This part is the lower seat for two concentric springs in a wheel's suspension strut. We build 144 a year.

Datum: the top of the steel perch that carries it, on the strut's axis. The perch is 20 thick and 52 wide, with a bored hole of 30.

- Outer coil spring: 68 outside, 54 inside. Its foot stands 4 above the datum, with up to 0.9 kN.
- Inner die spring: 49 outside, 26 inside. Its foot stands 9 above the datum, with up to 7.3 kN.
- A guide sleeve of 25 passes through on the axis and slides 22 one way and 10 the other. It must not touch.

The seat must stay in its hole when the springs are taken out. It works in an open wheel well, with dust and damp.

Two spring feet at different heights and a sleeve on one axis make this a stepped ring, turned from C45 bar and zinc plated against the damp.

- The rim is 70 across and 4 thick, and carries the coil. It overhangs the perch, but 0.9 kN round the coil bends it with only about 7 MPa.
- The pilot is 53 across and 5 high. It centres the coil's 54 bore, and its top is the die spring's foot. Under 7.3 kN the spring's ring presses with 5.4 MPa.
- The spigot is 30.04 across and 6 long. Its 0.04 of interference holds the seat in the perch; a chamfer starts it.
- The bore of 26 leaves the sleeve 0.5 all round.

The rim keeps the bright bar's own surface, so the lathe cuts only the steps.

The model, in build123d:

```python
"""Spring seat. Pressed into a perch. It centres the coil spring, and the load spring stands on its pilot."""

from build123d import *

LEAD_IN = 1
PERCH_HOLE = 30
LOAD_SPRING_BORE = 26
SPRING_PLATE_D, SPRING_PILOT_D, SPRING_PILOT_L, SPRING_SEAT_T, SPRING_SPIGOT_L, SPRING_SPIGOT_D = 70, 53, 5, 4, 6, PERCH_HOLE + 0.04


def outline(*points):
    with BuildSketch() as shape:
        with BuildLine():
            Polyline(*points, close=True)
        make_face()
    face = shape.sketch.face()
    return face if face.normal_at().Z > 0 else -face


def turned(*points):
    """A half section from (radius, z) points, to be revolved about Z."""
    return Plane.XZ * outline(*points)


bore, spigot, rim, pilot, top = LOAD_SPRING_BORE / 2, SPRING_SPIGOT_D / 2, SPRING_PLATE_D / 2, SPRING_PILOT_D / 2, SPRING_SEAT_T + SPRING_PILOT_L
with BuildPart() as seat:
    revolve(turned((bore, -SPRING_SPIGOT_L), (spigot - 0.5, -SPRING_SPIGOT_L), (spigot, 0.5 - SPRING_SPIGOT_L), (spigot, 0), (rim, 0), (rim, SPRING_SEAT_T),
                   (pilot, SPRING_SEAT_T), (pilot, top - LEAD_IN), (pilot - LEAD_IN, top), (bore, top)), Axis.Z)

result = seat.part
```
